At the tail of a driverless cart, six 22 mm panel devices sit behind a window 226 mm wide: key switch, start button, battery isolator, buzzer, main switch and charging socket. Design what holds them.

Take y rearward from the drive axle and z from the floor. You stand on a steel plate with its top at z 110 and M5 threads at y 441, x 0 and ±105. The window is in a sheet whose inner face is at y 498.5, and it spans z 113 to 175. Beside the window the sheet carries two upright cheeks, 2 mm thick, from x ±115 to ±117; they reach in from the sheet to y 456.5 and span z 114 to 174. Above, a lifting deck comes down to z 180.

The devices need 22.3 mm holes. They stand out up to 35 mm in front, and nothing may pass y 500. Collars and fixing rings are 29 mm across; the isolator's body behind is 44 mm square. Hands reaching in must not get past the panel to the moving deck. Handles are turned daily. 200 a year.

Hands and deck decide the shape. A flat upright face would leave a gap above it, open to the deck, so the sheet is folded to a Z: a foot, a face and a hood.

The face stands at y 455, which keeps the longest device 10 mm inside the cart's outline. The hood runs 42 mm back from the face's top and ends 1.5 mm short of the window sheet. Its upper side is at z 177, 3 mm under the deck's lowest position.

At 240 mm the panel is wider than the window, so its ends aren't open to a straight reach. The way round them is barred by the window sheet's cheeks, which end 1.5 mm short of the face and 1 mm under the hood. Without the cheeks a hand could get round the ends to the deck, so the cart mustn't run without that sheet. The six holes lie in one row, 40 mm above the foot. They are 35 mm apart, and 42.5 mm on both sides of the isolator, whose body is larger. The foot points inward and takes three screws.

The sheet is 2 mm S355, laser cut with all its holes and folded twice. The folds stiffen the face against the turning of handles.

The part in CadQuery (millimetres):

```python
"""Control panel. Its face lies on y = 0, the brief's y 455, and its foot's underside on z = 0, the brief's z 110; its hood keeps hands out of the cart, and stays below the lifting deck."""

import cadquery as cq

Z_SHELF = 105
END_T = 5
BRACKET_T = 2
PANEL_Y, PANEL_W, PANEL_H, PANEL_FOOT, PANEL_HOOD, PANEL_SCREW_AT, Z_CONTROLS = 455, 240, 65, 24, 42, (105, 441), 150
CONTROL_XS = {"release": -95, "start": -60, "isolator": -17.5, "buzzer": 25, "main": 60, "socket": 95}
PANEL_HOLE = 22.3
CLEAR = {3: 3.4, 4: 4.5, 5: 5.5, 6: 6.6, 8: 9, 10: 11}  # ISO 273 medium
Z_END = Z_SHELF + END_T

PANEL_SCREWS = [(k * PANEL_SCREW_AT[0], PANEL_SCREW_AT[1]) for k in (-1, 0, 1)]

panel = (
    cq.Workplane("YZ")
    .moveTo(-PANEL_FOOT, 0)
    .lineTo(-2 * BRACKET_T, 0)
    .tangentArcPoint((2 * BRACKET_T, 2 * BRACKET_T))
    .lineTo(0, PANEL_H - BRACKET_T)
    .tangentArcPoint((BRACKET_T, BRACKET_T))
    .lineTo(PANEL_HOOD, PANEL_H)
    .lineTo(PANEL_HOOD, PANEL_H + BRACKET_T)
    .lineTo(BRACKET_T, PANEL_H + BRACKET_T)
    .tangentArcPoint((-2 * BRACKET_T, -2 * BRACKET_T))
    .lineTo(-BRACKET_T, 2 * BRACKET_T)
    .tangentArcPoint((-BRACKET_T, -BRACKET_T))
    .lineTo(-PANEL_FOOT, BRACKET_T)
    .close()
    .extrude(PANEL_W / 2, both=True)
)

control_holes = (
    cq.Workplane("XZ")
    .pushPoints([(x, Z_CONTROLS - Z_END) for x in CONTROL_XS.values()])
    .circle(PANEL_HOLE / 2)
    .extrude(BRACKET_T)
)
screw_holes = (
    cq.Workplane("XY")
    .pushPoints([(x, y - PANEL_Y) for x, y in PANEL_SCREWS])
    .circle(CLEAR[5] / 2)
    .extrude(BRACKET_T)
)

result = panel.cut(control_holes).cut(screw_holes)
```
